A tracked robot drives each rubber track by two toothed drums with their axles 52 mm apart, 80,000 drums a year. The track is 15 mm wide and 266.5 mm round at its pitch line, which lies 1.26 mm outside its inner face, with inner teeth at 6.5 mm pitch, 2.85 mm high and 3.2 mm wide at the root, and it should run about 1 % stretched without a tensioner. With the back of the wheel's outer flange as datum, the 3 mm shaft is round up to 5.5 mm behind it, then ramps at 20° to a D 2.5 mm thick over its flat and ends in an M2 thread whose shoulder is 0.8 mm in front; it gives 15 mN m steadily and 60 at stall, in dust and splashes. The outer flange has a 7.3 mm hole for the drum's nose, and its three 3.9 mm bosses come through on a 14.5 mm radius, 103°, 154° and 103° apart. An inner flange, whose cup of 38.5 to 38.8 mm centres in the drum, is screwed to them from behind. The fixed bearing housing ends 5.7 mm behind the datum, and the motor with its shaft can slip 0.25 mm back, which brings the drum nearer to it.

With 26 grooves the two drums of a track would touch, so there are 25. The rim is 25.1 mm in radius, 0.5 more than the unstretched band, and that gives the stretch. Each groove has 0.45 mm of play per side for the teeth to roll in and out, and a bevel at the outer edge helps the track on.

Acetal slides well against rubber and wears little. The drum is moulded along its axis, with a 1.5 mm web and about 1.9 mm of wall under the grooves.

The hub reaches 5.3 mm back, 0.4 mm short of the housing. A nut on the nose, which stands 0.1 mm past the shaft's shoulder, pulls the D bore onto the ramp and takes out the drum's end play on the shaft. The bore is 0.04 mm larger than the shaft over the flat, so with its ramp level with the shaft's it would seat only after 0.04 / tan 20° = 0.11 mm, and the nut would meet the shoulder first. The bore's ramp therefore lies 0.2 mm nearer the motor: it seats 0.09 mm before the drum is in its place, which leaves the nut 0.19 mm of draw, enough for a bore 0.19 × tan 20° = 0.07 mm larger still. The hub's gap of 0.4 mm covers the 0.1 mm that the nut can draw the drum past its place and the motor's 0.25 mm of slip. At stall the flat carries 60 N mm / 0.75 mm = 80 N on 1.1 × 4.9 mm, a mean of 15 MPa, which acetal bears.

The model, in CadQuery:

```python
"""Drum. Toothed drum with a lead-in for the track, its web and its D-bored hub, which the axle's nut draws onto the shaft's ramp"""

import math
import cadquery as cq

TRACK_X = 40.6  # middle of each track
TRACK_W = 15
GROOVES = 25  # in each drum; the track has 41 teeth
BAND_IN_R = 24.6
TOOTH_H, TOOTH_ROOT, TOOTH_TIP_R = 2.85, 3.2, 1.3
GROOVE_PLAY = 0.45  # each side of a tooth, for it to roll in and out
TRACK_STRETCH = 0.5  # the drums are so much larger in radius than the band: 1 % of stretch, 1.5 N in each run
DRUM_W = TRACK_W + 0.4
WHEEL_X = TRACK_X + DRUM_W / 2  # where the face meets the drum
SPOKES = 7
WHEEL_WALL = 1.5
DRUM_BORE_R, DRUM_HUB_D, DRUM_NOSE_D, DRUM_NOSE_H, DRUM_LEAD_IN = 19.6, 7, 7.1, 0.9, 0.7
WHEEL_SCREW_R, WHEEL_BOSS_D = 14.5, 4
WHEEL_SCREW_SPOKES = (1, 3, 6)
MOTOR_X = 35.5  # gearbox face
SHAFT_D = 3
SHAFT_FLAT = 2.5
SHAFT_ROUND = 7.3
SHAFT_RAMP = 20
RAMP_LEAD = 0.2  # the bore's ramp lies this much nearer the motor than the shaft's, to seat before the nut meets the shoulder
SHAFT_L = 16.5


def tan(degrees):
    return math.tan(math.radians(degrees))


def polar(radius, degrees):
    return radius * math.cos(math.radians(degrees)), radius * math.sin(math.radians(degrees))


def turned(profile):
    """The solid of revolution of these (radius, z) points."""
    return cq.Workplane("XZ").polyline(profile).close().revolve(360, (0, 0, 0), (0, 1, 0))


def pin(z, length, d, draft=0.6):
    """A round boss or core pin on the axis, d across at z, that narrows upward."""
    top = d / 2 - length * tan(draft)
    return turned([(0, z), (d / 2, z), (top, z + length), (0, z + length)])


def wheel_screws(spokes=WHEEL_SCREW_SPOKES):
    return [polar(WHEEL_SCREW_R, spoke * 360 / SPOKES) for spoke in spokes]


def tooth(play=0.0):
    """The outline of a tooth of the track, or with play of a groove of the drum; y points outward, from the band's inner face."""
    tip, half = TOOTH_TIP_R - TOOTH_H, TOOTH_ROOT / 2 + play
    radius = TOOTH_TIP_R + play
    return (
        cq.Workplane("XY")
        .moveTo(-radius, tip)
        .lineTo(-half, 0.5 + play)
        .lineTo(half, 0.5 + play)
        .lineTo(radius, tip)
        .threePointArc((0, tip - TOOTH_TIP_R - play / 2), (-radius, tip))
        .close()
    )


def shaft_flat():
    """What the flat and its ramp take from a motor's shaft; z = 0 is the gearbox's face."""
    flat, beyond = SHAFT_FLAT - SHAFT_D / 2, SHAFT_D / 2 + 0.5
    ramp = [(y, SHAFT_ROUND + (SHAFT_D / 2 - y) / tan(SHAFT_RAMP)) for y in (beyond, flat)]
    return (
        cq.Workplane("YZ")
        .polyline([*ramp, (flat, SHAFT_L), (beyond, SHAFT_L)])
        .close()
        .extrude(SHAFT_D, both=True)
    )


hub_end, rim = MOTOR_X + SHAFT_ROUND + 0.2 - WHEEL_X, BAND_IN_R + TRACK_STRETCH
groove = tooth(GROOVE_PLAY).translate((0, BAND_IN_R, 0)).val()
outline = (
    cq.Sketch()
    .circle(rim)
    .push([cq.Location((0, 0, 0), (0, 0, 1), i * 360 / GROOVES) for i in range(GROOVES)])
    .face(groove, mode="s")
    .reset()
)

# the toothed blank stands 1 mm proud, and is faced off at z = 0 together with the lead-in
drum = cq.Workplane("XY", origin=(0, 0, -DRUM_W)).placeSketch(outline).extrude(DRUM_W + 1, taper=0.52)
drum = drum.cut(turned([
    (0, 0),
    (rim - DRUM_LEAD_IN, 0),
    (rim + DRUM_LEAD_IN, -4 * DRUM_LEAD_IN),
    (rim + DRUM_LEAD_IN, 2),
    (0, 2),
]))

# inside of the drum, around the hub
drum = drum.cut(turned([
    (DRUM_HUB_D / 2 + 0.1, -WHEEL_WALL),
    (DRUM_BORE_R - 0.15, -WHEEL_WALL),
    (DRUM_BORE_R, -DRUM_W + 0.4),
    (DRUM_BORE_R + 0.4, -DRUM_W),
    (0, -DRUM_W),
    (0, hub_end),
    (DRUM_HUB_D / 2, hub_end),
]))
drum = drum.union(pin(0, DRUM_NOSE_H, DRUM_NOSE_D, 5))

d_bore = pin(hub_end, DRUM_NOSE_H - hub_end, SHAFT_D + 0.04, 0).cut(
    shaft_flat().translate((0, 0.02, MOTOR_X - WHEEL_X - RAMP_LEAD))
)  # N20 D shaft, 3 mm, 2.5 over the flat
drum = drum.cut(d_bore).cut(pin(hub_end, 0.5, SHAFT_D + 0.7, 45))

screw_holes = (
    cq.Workplane("XY")
    .pushPoints(wheel_screws())
    .circle(WHEEL_BOSS_D / 2 + 0.1)
    .extrude(-2 * WHEEL_WALL)
)
result = drum.cut(screw_holes)
```
